- Job: the rear pivot of an air cylinder, and the anchor for the four rods that clamp the cylinder together.
- Datum: the flat face that meets the cylinder's 50.8 mm square end block.
- Clamping rods: 1/4-28 UNF, on a 36.3 mm square about the axis. They enter from the datum face and end 9.5 mm behind it. Each pulls with 8.7 kN.
- Machine bracket: 19.05 mm thick, on the axis, rounded to 14 mm about its pin. The pin is 12.73 mm at most, 28.6 mm behind the datum and parallel to two sides of the block.
- Pin load: 2 kN steady, 13 kN at each end stop, in both directions along the axis.
- Room: within the block's square, and 50 mm behind the datum.
- Indoors, with oil mist. 1,200 a year.

The bracket needs an ear on each side, and the rods need a threaded plate. Cutting both from solid would waste about two thirds of the block, so I sand cast them in ductile iron and machine only the working faces.

The base is 9.5 mm thick, which gives each rod one and a half diameters of thread. The ears are drafted to leave the mould. A milled throat of 19.4 mm gives the bracket 0.35 mm of play at the root, and the draft opens the gap further toward the tips.

At the pin each ear is about 12.8 mm thick and 22 mm wide. The four sections beside the hole see about 57 MPa at 13 kN. The hole is reamed to 12.77 mm, so the largest pin still goes in by hand. Its outer mouths are chamfered.

The part in FreeCAD (millimetres):

```python
"""Clevis."""

import FreeCAD as App
import Part
from FreeCAD import Vector
from math import cos, radians, sin, tan

INCH = 25.4
LEAD_IN = 0.5
TIE_THREAD = INCH / 4
BLOCK = 2 * INCH
TIE_SQUARE = 1.43 * INCH  # NFPA tie-rod pattern
PIN_HOLE = 12.77  # running fit on NFPA 1/2 in pivot pins of 0.501 in at most
CLEVIS_BASE, CLEVIS_CORNER, CLEVIS_DRAFT = 3 / 8 * INCH, 2.5, 2
CLEVIS_PIN = 1.125 * INCH
CLEVIS_GAP = 19.4  # milled at the root for an NFPA eye bracket 3/4 in thick; the ears' draft opens it toward their tips
EAR_SPAN, EAR_TIP, EAR_TIP_R, EAR_LEAN = 47.2, 44, 10.5, 5
EAR_CAST_GAP, EAR_INNER_DRAFT, EAR_OUTER_DRAFT = 18.2, 3.5, 1.5
EAR_ROUND, EAR_FILLET, BASE_ROUND = 1.8, 1, 1.2
GAP_FLOOR, GAP_R = 1.5, 1  # where the milled throat runs out above the base
EAR_FACE = EAR_SPAN / 2 - (CLEVIS_PIN - CLEVIS_BASE) * tan(radians(EAR_OUTER_DRAFT))  # at the pin
TIE_SPOTS = [(x * TIE_SQUARE / 2, y * TIE_SQUARE / 2) for x, y in ((1, 1), (-1, 1), (-1, -1), (1, -1))]


def polar(r, angle):
    return r * cos(radians(angle)), r * sin(radians(angle))


def turned(points):
    """Revolves the outline of (diameter, z) points about z."""
    outline = [Vector(d / 2, 0, z) for d, z in points]
    face = Part.Face(Part.makePolygon(outline + outline[:1]))
    return face.revolve(Vector(0, 0, 0), Vector(0, 0, 1), 360)


def rounded_square(size, r, z):
    """The outline of a square with rounded corners at height z."""
    flat = size / 2 - r
    corners = []
    for angle, x, y in ((0, 1, 1), (90, -1, 1), (180, -1, -1), (270, 1, -1)):
        offsets = [polar(r, angle + a) for a in (0, 45, 90)]
        corners.append([Vector(x * flat + dx, y * flat + dy, z) for dx, dy in offsets])
    edges = []
    for corner, following in zip(corners, corners[1:] + corners[:1]):
        edges.append(Part.Arc(*corner).toShape())
        edges.append(Part.LineSegment(corner[2], following[0]).toShape())
    return Part.Wire(edges)


def clevis_casting(stock=0.0):
    """The clevis as cast, with stock on the face that meets the cap (z = 0). The ears point to +z."""
    rise = EAR_TIP - CLEVIS_BASE + 1
    half, height = polar(EAR_TIP_R, EAR_LEAN)
    shoulder = EAR_TIP - EAR_TIP_R + height
    root = half + (shoulder - CLEVIS_BASE) * tan(radians(EAR_LEAN))

    sides = [Vector(0, half, shoulder), Vector(0, root, CLEVIS_BASE),
             Vector(0, -root, CLEVIS_BASE), Vector(0, -half, shoulder)]
    edges = [Part.LineSegment(a, b).toShape() for a, b in zip(sides, sides[1:])]
    edges.append(Part.Arc(sides[-1], Vector(0, 0, EAR_TIP), sides[0]).toShape())
    ear = Part.Face(Part.Wire(edges)).extrude(Vector(BLOCK / 2, 0, 0))

    section = [Vector(x, -BLOCK, z) for x, z in (
        (EAR_CAST_GAP / 2, CLEVIS_BASE),
        (EAR_SPAN / 2, CLEVIS_BASE),
        (EAR_SPAN / 2 - rise * tan(radians(EAR_OUTER_DRAFT)), CLEVIS_BASE + rise),
        (EAR_CAST_GAP / 2 + rise * tan(radians(EAR_INNER_DRAFT)), CLEVIS_BASE + rise))]
    drafted = Part.Face(Part.makePolygon(section + section[:1])).extrude(Vector(0, 2 * BLOCK, 0))
    ear = ear.common(drafted).removeSplitter()
    ear = ear.makeFillet(EAR_ROUND, [e for e in ear.Edges if e.CenterOfMass.z > CLEVIS_BASE + 1
                                     and e.BoundBox.XLength < EAR_ROUND * 2])

    outlines = []
    for z in (-stock, CLEVIS_BASE):
        draft = z * tan(radians(CLEVIS_DRAFT))
        outlines.append(rounded_square(BLOCK - 2 * draft, CLEVIS_CORNER - draft, z))
    casting = Part.makeLoft(outlines, True, True)
    casting = casting.makeFillet(BASE_ROUND, [e for e in casting.Edges if e.CenterOfMass.z > CLEVIS_BASE - 0.01])
    casting = casting.fuse([ear, ear.rotated(Vector(0, 0, 0), Vector(0, 0, 1), 180)]).removeSplitter()

    base_back = next(f for f in casting.Faces if abs(f.CenterOfMass.z - CLEVIS_BASE) < 1e-3)
    inner_wires = [wire for wire in base_back.Wires if not wire.isSame(base_back.OuterWire)]
    return casting.makeFillet(EAR_FILLET, [e for wire in inner_wires for e in wire.Edges])


clevis = clevis_casting()

gap = Part.makeBox(CLEVIS_GAP, BLOCK, EAR_TIP, Vector(-CLEVIS_GAP / 2, -BLOCK / 2, CLEVIS_BASE + GAP_FLOOR))
gap = gap.makeFillet(GAP_R, [e for e in gap.Edges if e.BoundBox.YLength > BLOCK / 2
                             and e.CenterOfMass.z < CLEVIS_BASE + GAP_FLOOR + 0.01])
clevis = clevis.cut(gap)

mouth = [(PIN_HOLE, EAR_FACE - LEAD_IN), (PIN_HOLE + 4 * LEAD_IN, EAR_FACE + LEAD_IN), (0, EAR_FACE + LEAD_IN)]
pin_hole = turned(mouth + [(d, -z) for d, z in reversed(mouth)])
pin_hole.Placement = App.Placement(Vector(0, 0, CLEVIS_PIN), App.Rotation(Vector(0, 1, 0), 90))
clevis = clevis.cut(pin_hole)

for x, y in TIE_SPOTS:
    clevis = clevis.cut(Part.makeCylinder(TIE_THREAD / 2, 2 * CLEVIS_BASE, Vector(x, y, 0)))

result = clevis.removeSplitter()
Part.show(result)
```
